A robot's sprung drive axle slides up and down on four upright rods; please design the rod. Heights are from the underside of the base plate.

The foot stands in a reamed 12 mm hole through that 4 mm plate and must end flush with its underside. The head enters a 12 mm bore, 6 mm deep, whose floor lies at 192 mm. A 6.6 mm hole goes on through that floor, for an M6 screw from above. Two LM12UU linear ball bushes run on each rod, with centres at 43 and 90 mm at ride height. They travel 18 mm down and 8 mm up.

When the robot is pushed sideways, the two bushes twist the rod with 15 N m, as a pair of opposite forces. The rod must be held at both ends and be removable. 4,000 a year, indoors.

Balls run straight on this rod, so its surface must be hard and ground. I take 12 mm h6 shaft as sold and cut it to 192 mm, which fills the space from the plate's underside to the bore's floor.

Both ends are faced, chamfered 0.5 mm and tapped M6, 20 mm deep. The shaft's core is soft enough for that. A screw at each end holds the rod, with no groove or cross hole in the running surface. The lower screw's head would pass through the plate's 12 mm hole, so it sits on an 18 mm washer that bears on the plate.

The 15 N m give 80 N at the ends, 187 mm apart. With the axle fully down, the upper bush is 117 mm from the head's support: 9.4 N m, or 55 MPa in the solid section. Hardness decides the material, not strength. The ground surface stays uncoated.

CAD program (FreeCAD, mm):

```python
"""Guide rod."""

import FreeCAD as App
import Part
from FreeCAD import Vector

BIG_WALL = 4
SLOT_Z = 308
CASTOR_H = 96  # the base plate's underside; this and all heights named _Z are from the floor
PLATE = 4
BASE_Z = CASTOR_H + PLATE
MID_Z = SLOT_Z - BIG_WALL
THREAD_DEEP = 20
GUIDE_D = 12
SPIGOT_H = 6
YOKE_H = 18
YOKE_Z = MID_Z - PLATE - YOKE_H


def pin(start, way, length, d):
    return Part.makeCylinder(d / 2, length, Vector(*start), Vector(*way))


def tapped_ends(length):
    return [pin((0, 0, 0), (0, 0, 1), THREAD_DEEP, 6), pin((0, 0, length), (0, 0, -1), THREAD_DEEP, 6)]


ROD_L = YOKE_Z + SPIGOT_H - BASE_Z + PLATE

# A turned piece on z = 0, with both ends chamfered.
rod = pin((0, 0, 0), (0, 0, 1), ROD_L, GUIDE_D - 0.01)
rod = rod.makeChamfer(0.5, [e for e in rod.Edges if isinstance(e.Curve, Part.Circle)])
rod = rod.cut(tapped_ends(ROD_L))

result = rod
Part.show(result)
```
